A shaft end and its nut stick out of an iron hub on a robot's elbow. They need a cover against hose water, dust and knocks.

Measure from the hub's machined face. The shaft is 65 mm across and ends 21 mm above it. The nut is 85 mm across and its top is at 18 mm. The face is a flat ring from 102 to 142 mm diameter, and it may be drilled. Below 102 mm sits a lip seal that lets spent grease out, so leave room for some.

The cover stays with the hub, while shaft and nut turn inside it through 127°. They must never touch. It comes off when the bearings are adjusted. We build 500 a year.

A round, unloaded hood suits metal spinning: at 500 a year one mandrel is enough, where drawing would need a press tool. Soft 1050 aluminium, 1.5 mm thick, spins easily, and powder coat protects it.

The inside is 106 mm across, which leaves 10.5 mm round the nut's lower part and clears the seal's 102 mm bore. It is 44 mm high, 23 mm above the shaft's end, so there is room for grease. The crown turns into the wall with an inside radius of 34 mm. Even there, the nut's edge has about 17 mm above it, and 9 mm where the crown is nearest.

A flat rim of 136 mm stays inside the 142 mm face. Four 5.5 mm holes on a 123 mm circle take M5 screws, so one key undoes them all.

The screws stand 87 mm apart, and between them hose water would creep under a bare rim of thin sheet and lie round the nut. So the cap goes on with a 3 mm bead of neutral-cure silicone round the rim, inside the screw holes, and with a fresh one each time it has been off. The bead still holds the cap when the screws are out, so a thin blade has to cut it loose under the rim.

CAD program (build123d, mm):

```python
"""Link cap."""

import math
from collections import namedtuple
from build123d import *

Z = Vector(0, 0, 1)
Holes = namedtuple("Holes", "mouths out d depth kind")


def polar(r, angle, centre=(0, 0)):
    return centre[0] + r * math.cos(math.radians(angle)), centre[1] + r * math.sin(math.radians(angle))


def circle_of(d, count, start=0, centre=(0, 0)):
    return [polar(d / 2, start + 360 * k / count, centre) for k in range(count)]


def at_z(spots, z):
    return [(x, y, z) for x, y in spots]


PITCH = {3: 0.5, 4: 0.7, 5: 0.8, 6: 1, 8: 1.25, 10: 1.5, 12: 1.75, 16: 2, 20: 1.5, 24: 3}  # coarse threads, but a fine one for M20
CLEAR = {3: 3.4, 4: 4.5, 5: 5.5, 6: 6.6, 8: 9, 10: 11, 12: 13.5, 16: 17.5, 24: 26}
LEAD_IN = 1
DRILL_POINT, JIG_POINT = 140, 118
CAP_D, CAP_RIM, CAP_HIGH, CAP_SHEET, CAP_CIRCLE = 106, 136, 44, 1.5, 123


def turned(profile):
    """A closed profile of (diameter, z) revolved about z."""
    return Solid.revolve(Face(Wire.make_polygon([(d / 2, 0, z) for d, z in profile])), 360, Axis.Z)


def drilled_to(h):
    """The drill that a hole takes, and the depth of its full diameter."""
    if h.kind.startswith("tap"):
        return round(h.d - PITCH[h.d], 2), h.depth + (3 * PITCH[h.d] if h.kind == "tap" else 0)
    return (h.d - 0.3, h.depth + 2) if h.kind == "ream" else (h.d, h.depth)


def cut_holes(*patterns):
    """Cuts patterns of holes in the piece that is being built."""
    for h in patterns:
        wall = [(h.d + 2 * LEAD_IN, 0), (h.d, -LEAD_IN)] if h.kind == "seat" else [(h.d, 0)]
        wall.append((h.d, -h.depth))
        d, deep = drilled_to(h)
        if h.kind in ("tap", "ream"):
            wall += [(d, -h.depth), (d, -deep)]
        point = d / 2 / math.tan(math.radians((JIG_POINT if h.kind in ("blind", "dowel") else DRILL_POINT) / 2)) if h.kind in ("tap", "ream", "blind", "dowel") else 0
        tool = turned([(0, 0), *wall, (0, -deep - point)])
        add([Plane(mouth, z_dir=h.out).location * tool for mouth in h.mouths], mode=Mode.SUBTRACT)


def cap_line(off):
    """Corners and radii of the link cap's section, off its inside by so much."""
    return [(0, CAP_HIGH + off), (CAP_D / 2 + off, CAP_HIGH + off), (CAP_D / 2 + off, off), (CAP_RIM / 2, off)], [34 + off, 3.5 - off]


# The cap is fitted on a bead of silicone, which runs round the rim inside these holes
CAP_HOLES = Holes(at_z(circle_of(CAP_CIRCLE, 4), 0), -Z, CLEAR[5], CAP_SHEET, "drill")

with BuildPart() as part:
    with BuildSketch(Plane.XZ):
        with BuildLine():
            (inner, inner_r), (outer, outer_r) = cap_line(0), cap_line(CAP_SHEET)
            FilletPolyline(*inner, radius=inner_r)
            FilletPolyline(*outer, radius=outer_r)
            Line(inner[0], outer[0])
            Line(inner[-1], outer[-1])
        make_face()
    revolve(axis=Axis.Z)
    cut_holes(CAP_HOLES)

result = part.part
```
